An 8 mm vacuum hose runs outside an industrial arm to its suction tool, and on the forearm it must be held clear of a domed side cover. The forearm offers a round, flat pad, about 17 mm across, with two M3 threads 9 mm apart; the cover begins just below the pad's level and curves down to its side, 43 mm lower and 27 mm out from the line through the threads. A bought P-clip, which holds the hose 10 mm from its M4 screw, has to hang below the pad's level beside the cover, and be free to be set at an angle. The hose may tug with 20 N in any direction; 1,000 a year, indoors.

Pad and clip can share one level, so this needs no bend: a flat strip of 2.28 mm DC01, laser cut and zinc plated.

It is 40 × 18 mm, just wider than the pad. The 4.5 mm hole for the clip lies 28 mm from the two 3.4 mm holes, which puts the clip's screw just past the cover's side. A single screw lets the clip be turned to lead the hose out before it is tightened, while two screws at the pad keep the strip itself from swinging.

The weakest section is across those two holes, where 11.2 mm of width remain. The hose lies up to 10 mm beyond the clip's screw, so a tug of 20 N on a 38 mm lever gives 760 N mm over 11.2 × 2.28² / 6 = 9.7 mm³, or 78 MPa, below the steel's yield. Corners of 3 mm radius spare the hose and hands.

The part in build123d (millimetres):

```python
"""Hose bracket."""

from build123d import *

CLEAR = {3: 3.4, 4: 4.5, 5: 5.5, 6: 6.6, 8: 9.0}
TIE_SHEET = 2.28
TIE_WIDTH = 18
TIE_SCREWS = [(0, -4.5), (0, 4.5)]
HOSE_REACH = 28

with BuildPart() as bracket:
    with BuildSketch():
        with Locations((HOSE_REACH / 2, 0)):
            RectangleRounded(HOSE_REACH + 12, TIE_WIDTH, 3)
        with Locations(*TIE_SCREWS):
            Circle(CLEAR[3] / 2, mode=Mode.SUBTRACT)
        with Locations((HOSE_REACH, 0)):
            Circle(CLEAR[4] / 2, mode=Mode.SUBTRACT)
    extrude(amount=TIE_SHEET)

result = bracket.part
```
